This skin closes the top of a drone's right wing and carries compression when the wing bends. Datum: the root's leading edge; distances run outboard and aft.

- Length 1,376 mm. The leading edge moves 80 mm aft by the tip; the trailing edge lies 342 mm aft at the root, 310 at the tip.
- The wing's section peaks 41 mm above the flat underside at the root and 28 mm at the tip. It starts on a 10 mm tube in the nose.
- A trailing strip's round head takes the last 2 mm.
- From 612 mm outboard, an aileron hinges 257 mm aft; its bay starts at 604 mm.
- Two 13 mm bosses pass through, 500 mm outboard, 97 and 255 mm aft; sealant fills their gaps.
- Limit load: about 15 N/mm at its peak, on panels up to 24 mm wide between bonded supports. Elsewhere the load is lower and the panels are wider: about 42 mm ahead of the aileron, and up to 68 mm within 100 mm of the root.
- Aluminium spar caps lie beneath; sun heats everything.
- 150 a year, without laminating.

Buckling and heat decide this skin. Aluminium grows with the spar caps, where plastic would pull against them in the sun. In 5052-H32 of 0.35 mm the limit load gives 15 / 0.35 = 43 MPa. A flat 24 mm panel buckles at 3.62 × 70,000 × (0.35/24)² = 54 MPa, and the curve adds to that.

The wider panels bear less. Flat, 42 mm buckles at 3.62 × 70,000 × (0.35/42)² = 18 MPa, or 6 N/mm, and 68 mm at 6.7 MPa, or 2.3 N/mm. Their own loads must be worked out before the skin is made; a panel that would buckle needs another bonded support down its middle.

The sheet is stretch-formed, so the shallow curve stays when the load is off and the bond lines aren't peeled. The section is made of flats joined by arcs, each of one radius from root to tip, which keeps the form block simple.

The skin laps round the nose tube to a butt joint with the lower skin, and stops 2.1 mm short of the trailing edge, ahead of the strip's head. The aileron's cut-out has 2.5 mm inner corners. The boss holes are 14.4 mm, which leaves 0.7 mm on each side for sealant. At the rear boss the skin slopes 14° and the boss stands upright, so about 0.45 mm is left fore and aft.

CAD program (FreeCAD, mm):

```python
"""Right upper wing skin. The origin is at the root, below the leading edge and level with the wing's underside; outboard is -x, and aft is +y."""

import math
import FreeCAD as App
import Part
from FreeCAD import Vector

GLUE, BUTT_GLUE = 0.1, 0.15  # bond lines: on a face, and between the edges of two formed halves
SPAN, ROOT_X, WING_Z = 3000, 120, 420
TIP_X = SPAN / 2
WING_SKIN, NOSE_TUBE = 0.35, (10, 0.5)  # both skins lap onto a tube in the leading edge
NOSE_R = NOSE_TUBE[0] / 2 + GLUE + WING_SKIN
WING_TOP = ((0, 3.5, NOSE_R), (7.6, 7.7, 60), (13.6, 9.5, 120), (22, 10.9, 210), (35.6, 11.6, 400), (52, 10.8, 360), (66.4, 8.6, 300))  # corners in per cent of the chord, and their radii
WING_BOTTOM = ((0, 3.5, NOSE_R), (8.4, 0.7, 65), (16.4, 0, 240))
TIP_RIB_T = 2
TIP_RECESS = 2
SKIN_END = TIP_X - TIP_RECESS - TIP_RIB_T - GLUE  # the tip ribs cover the skins' ends
TRAIL_HEAD = 2
TRAIL_BLUNT = 1.5
HARD_POINTS = {"front": 544, "rear": 702}  # y
BOSS_HOLE_D = 14.4
BOOM_X = 620
FLAP_KNUCKLE_R = 1.3
FLAP_GAP = 0.6
WING_X, WING_LEAD, WING_TRAIL = (ROOT_X, TIP_X), (447, 527), (789, 757)
AILERON_HINGE_Y = 704
AILERON_CUT = (724, TIP_X + 20)  # the cut-out in the panel
CUTOUT_R = 2.5  # inner corners of the skins


def between(pair, x):
    return pair[0] + (pair[1] - pair[0]) * (x - WING_X[0]) / (WING_X[1] - WING_X[0])


def slope(table):
    u, h, _ = table[-1]
    return -h / (100 - u)


def angles(table):
    """Of each flat, from the nose aft."""
    rows = [*table, (100, 0)]
    return [math.atan2(b[1] - a[1], b[0] - a[0]) for a, b in zip(rows, rows[1:])]


def skin_normal(angle):
    return Vector(0, -math.sin(angle), math.cos(angle))


def nose():
    """The centre of the nose, from where the two foremost flats would meet."""
    upper, lower = angles(WING_TOP)[0], angles(WING_BOTTOM)[0]
    middle = (upper + lower) / 2
    return Vector(0, math.cos(middle), math.sin(middle)) * (NOSE_R / math.sin((upper - lower) / 2))


def chord(x):
    """To where both sides would meet, a little behind the blunt trailing edge."""
    behind = TRAIL_BLUNT / (slope(WING_BOTTOM) - slope(WING_TOP))
    return between(WING_TRAIL, x) - between(WING_LEAD, x) + behind + nose().y - NOSE_R


def corner(x, row):
    y = between(WING_LEAD, x) + NOSE_R - nose().y + chord(x) * row[0] / 100
    return Vector(x, y, WING_Z + chord(x) * row[1] / 100)


def arcs(x, short=0.0):
    """Centre, radius, and the angles of the skin at both ends of each corner; the nose stops short by that angle."""
    flats = angles(WING_TOP)
    found = [(corner(x, WING_TOP[0]) + nose(), NOSE_R, math.pi / 2 - short, flats[0])]
    for row, a, b in zip(WING_TOP[1:], flats, flats[1:]):
        centre = corner(x, row) - skin_normal((a + b) / 2) * (row[2] / math.cos((a - b) / 2))
        found.append((centre, row[2], a, b))
    return found


def height(x, y, inset=0.0):
    for centre, radius, a, b in arcs(x):
        start = centre + skin_normal(a) * (radius - inset)
        end = centre + skin_normal(b) * (radius - inset)
        if y < start.y:
            return start.z + (y - start.y) * math.tan(a)
        if y < end.y:
            return centre.z + math.sqrt((radius - inset) ** 2 - (y - centre.y) ** 2)
    return end.z + (y - end.y) * math.tan(b)


def skin_side(x, inset):
    """Points from the nose aft, starting half a bond line from the skins' butt joint, whose plane falls aft with the leading edge."""
    fall = corner(WING_X[1], WING_TOP[0]) - corner(WING_X[0], WING_TOP[0])
    short = (BUTT_GLUE / 2 + inset * fall.z / fall.y) / (NOSE_R - inset)
    points = [centre + skin_normal(angle) * (radius - inset)
              for centre, radius, a, b in arcs(x, short) for angle in (a, (a + b) / 2, b)]
    end = between(WING_TRAIL, x) - TRAIL_HEAD - GLUE
    return [*points, Vector(x, end, height(x, end, inset))]


def edges(points):
    found = []
    for k in range(0, len(points) - 1, 3):
        found.append(Part.Arc(*points[k:k + 3]).toShape())
        found.append(Part.makeLine(points[k + 2], points[k + 3]))
    return found


def section(x):
    a, b = skin_side(x, 0), skin_side(x, WING_SKIN)
    return Part.Wire([*edges(a), Part.makeLine(a[-1], b[-1]), *reversed(edges(b)), Part.makeLine(b[0], a[0])])


def flap_cutout():
    x0, x1 = AILERON_CUT
    y0 = AILERON_HINGE_Y - FLAP_GAP - FLAP_KNUCKLE_R * slope(WING_TOP)
    y1 = AILERON_HINGE_Y + 120
    box = Part.makeBox(x1 - x0, y1 - y0, 60, Vector(x0, y0, WING_Z))
    return box.makeFillet(CUTOUT_R, [e for e in box.Edges if e.BoundBox.ZLength > 1])


def boss_holes():
    """Where the hard points pass a wing skin."""
    holes = []
    for y in HARD_POINTS.values():
        rise = height(BOOM_X, y + 0.5) - height(BOOM_X, y - 0.5)
        out = Vector(0, -rise, 1).normalize()
        centre = Vector(BOOM_X, y, height(BOOM_X, y, WING_SKIN / 2))
        holes.append(Part.makeCylinder(BOSS_HOLE_D / 2, 4, centre - out * 2, out))
    return holes


skin = Part.makeLoft([section(ROOT_X), section(SKIN_END)], True, True)
for tool in (flap_cutout(), *boss_holes()):
    skin = skin.cut(tool)

piece = skin.mirror(Vector(0, 0, 0), Vector(1, 0, 0))
result = piece.translated(Vector(ROOT_X, -WING_LEAD[0], -WING_Z))
Part.show(result)
```
